On each side of a prosthetic knee, four button-head screws hold a bearing support in a round recess of the frame, 34.8 mm across. As the frame's side is curved, the recess is about 4.3 mm deep at its top and 7 mm at its foot. A cap is wanted to hide them. Taking the recess floor as datum, the screw heads stand 3.1 mm high on a 29.5 mm circle, and the support has a central boss, 14 mm across and 5 mm high, with an M3 thread. A metal disc 18 mm across, with an 8 mm shoulder 0.6 mm deep, screws into that thread and clamps the cap. It carries no load beyond knocks, sees sweat and rain, and should add little to the knee's width. Yearly need: 400.

I rest the cap on the boss alone, to keep it from rocking on a screw head. A 14.5 mm recess drops over the boss and centres the cap. Its web is 1.5 mm thick, which puts the top 6.5 mm above the recess floor. The underside lies at 3.5 mm, 0.4 mm clear of the heads.

Outside it is 34.2 mm across, which leaves 0.3 mm a side for paint and print tolerance. The 8.5 mm hole takes the disc's shoulder. The middle is flat to 20 mm, so the 18 mm disc lies fully on it, and from there a curve of 30 mm radius falls to a rim 1.3 mm high. Left sharp, the rim's upper edge, at 4.8 mm, would stand about 0.5 mm out of the recess at its top, where it could catch cloth, so it is rounded to 1 mm. Printed PA12 needs no mould and takes knocks; gloss black paint closes its grain.

The fits are this loose because such prints vary by about 0.3 mm either way, while paint adds some 0.1 mm to the outside. An outside of 34.5 mm could reach 34.9 mm, too wide for the frame; a 14.2 mm recess could shrink to 13.9 mm and an 8.2 mm hole to 7.9 mm, too tight for boss and shoulder; and an underside at 3.3 mm could sink to 3.0 mm, onto the heads. With the sizes chosen, the outside reaches 34.6 mm at most, recess and hole keep at least 14.2 and 8.2 mm, and the underside stays at 3.2 mm or above, 0.1 mm clear of the heads. Recess, hole and underside stay free of paint.

The part in CadQuery (millimetres):

```python
"""Side cap."""

import cadquery as cq

SUPPORT_D = 34.4
SUPPORT_BOSS = 5
SIDE_CAP_TOP = 6.5
AXIS_CAP_D = 18

# With play for printed PA12 and paint; an arc of 1 rounds the rim's upper edge into the curve of 30.
result = (
    cq.Workplane("XZ")
    .moveTo(7.25, 3.5)
    .lineTo(SUPPORT_D / 2 - 0.1, 3.5)
    .lineTo(SUPPORT_D / 2 - 0.1, 4.1)
    .radiusArc((SUPPORT_D / 2 - 0.77, 5.04), -1)
    .radiusArc((AXIS_CAP_D / 2 + 1, SIDE_CAP_TOP), -30)
    .lineTo(4.25, SIDE_CAP_TOP)
    .lineTo(4.25, SUPPORT_BOSS)
    .lineTo(7.25, SUPPORT_BOSS)
    .close()
    .revolve(360, (0, 0, 0), (0, 1, 0))
)
```
